The hinge edge of a sheet steel cabinet door has a rim too shallow to be stiff. A stile on the door's inner face must stiffen it from end to end. Datum: pivot axis, x positive toward the hinge edge; depth from the inner face; heights from the door's lower edge; mm.

- Door 1,894 high, of 1.5 sheet. Its edge bend begins at x 6.5.
- Pivot seats at heights −3, 1,022 and 1,897, the top one facing down. At each, a bush 17 across is centred at depth 8.5.
- Each pivot screw has a 16 head and is fitted along the axis. It needs free room to 87 from its seat.
- The middle seat is the top of a hinge lug 10 thick, whose eye, 15 across, is centred on the axis.
- With the door open at 107°, equipment trays slide out past it, 5 from the axis on the opening's side.
- Push: 100 N midway between pivots; about 3 of bending is acceptable.
- 200 a year.

Trays and pivots leave little room at this edge, so the stile is a Z folded from 2 mm steel sheet. It is laser cut, welded to the door and powder coated with it.

The foot lies on the door and ends at x 5.5, 1 mm short of the edge bend. The web stands 15.5 mm from the axis and is 16.5 mm high. The free flange, 10 mm wide, turns toward the door's middle. Turned the other way, it would stand about half a millimetre in the trays' path when the door is open.

At each pivot the foot is notched 12 mm deep, which clears bush and screw head. The notches reach 95 mm from the seats, so the screws can be fitted. They begin 15 mm behind the seats, which clears the hinge lug.

The stile is 1,886 mm long, 4 mm short of the door at each end. Its second moment is about 3,100 mm⁴. The door's skin keeps the Z from bowing sideways. Over the longest span, 1,025 mm, the stile's own section would then bend 100 × 1,025³/(48 × 210,000 × 3,100) = 3.4 mm. The foot is welded to the door's 1.5 mm skin. Counting in a 20 mm wide strip of that skin raises the second moment to about 4,100 mm⁴ and so cuts the bending to 2.6 mm, which is acceptable.

CAD program (FreeCAD, mm):

```python
"""Hinge stile.

x counts from the cabinet's middle, with the pivot axis at 366.5; y is the depth from the door's inner face;
z counts from the door's mid-height, 947 above its lower edge. The heights in PIVOTS count from the floor.
"""

import math

import FreeCAD as App
import Part
from FreeCAD import Vector

UP = Vector(0, 0, 1)
DOWN = Vector(0, 0, -1)
FRAME = 2
BEND_RADIUS = 2
SILL_TOP, HEAD_UNDER = 150, 2050
MIDDLE = (SILL_TOP + HEAD_UNDER) / 2
DOOR_GAP = 3
DOOR_HEIGHT = HEAD_UNDER - SILL_TOP - 2 * DOOR_GAP
PIVOTS = [(SILL_TOP, UP), (HEAD_UNDER, DOWN), (1175, UP)]  # seats; the middle one stands where a drawn tray has no gear
STILE_XS, STILE_HIGH, STILE_LENGTH, STILE_NOTCH = (341, 351, 372), 16.5, DOOR_HEIGHT - 8, (12, 110, 40)  # flange, web, foot; deep, long, past a seat


def bend(centre, radius, start, end):
    """A quarter arc about a centre, between two angles in degrees."""
    points = []
    for angle in (start, (start + end) / 2, end):
        a = math.radians(angle)
        points.append(centre + Vector(radius * math.cos(a), radius * math.sin(a), 0))
    return Part.Arc(*points).toShape()


def folded(t, flange, web, foot, high):
    """The section of sheet folded square at the foot and at the flange."""
    inner, outer = BEND_RADIUS, BEND_RADIUS + t
    low = Vector(web + inner, t + inner, -STILE_LENGTH / 2)
    top = Vector(web - outer, high - outer, -STILE_LENGTH / 2)

    def line(x1, y1, x2, y2):
        return Part.LineSegment(Vector(x1, y1, low.z), Vector(x2, y2, low.z)).toShape()

    edges = [
        line(foot, t, low.x, t),
        bend(low, inner, 270, 180),
        line(web, low.y, web, top.y),
        bend(top, outer, 0, 90),
        line(top.x, high, flange, high),
        line(flange, high, flange, high - t),
        line(flange, high - t, top.x, high - t),
        bend(top, inner, 90, 0),
        line(web - t, top.y, web - t, low.y),
        bend(low, outer, 180, 270),
        line(low.x, 0, foot, 0),
        line(foot, 0, foot, t),
    ]
    return Part.Face(Part.Wire(edges))


(flange, web, foot), (deep, long, past) = STILE_XS, STILE_NOTCH
stile = folded(FRAME, flange, web, foot, STILE_HIGH).extrude(Vector(0, 0, STILE_LENGTH))
notches = [
    Part.makeBox(2 * deep, FRAME, long, Vector(foot - deep, 0, z + way.z * past - MIDDLE - long / 2))
    for z, way in PIVOTS
]

result = stile.cut(notches).removeSplitter()
Part.show(result)
```
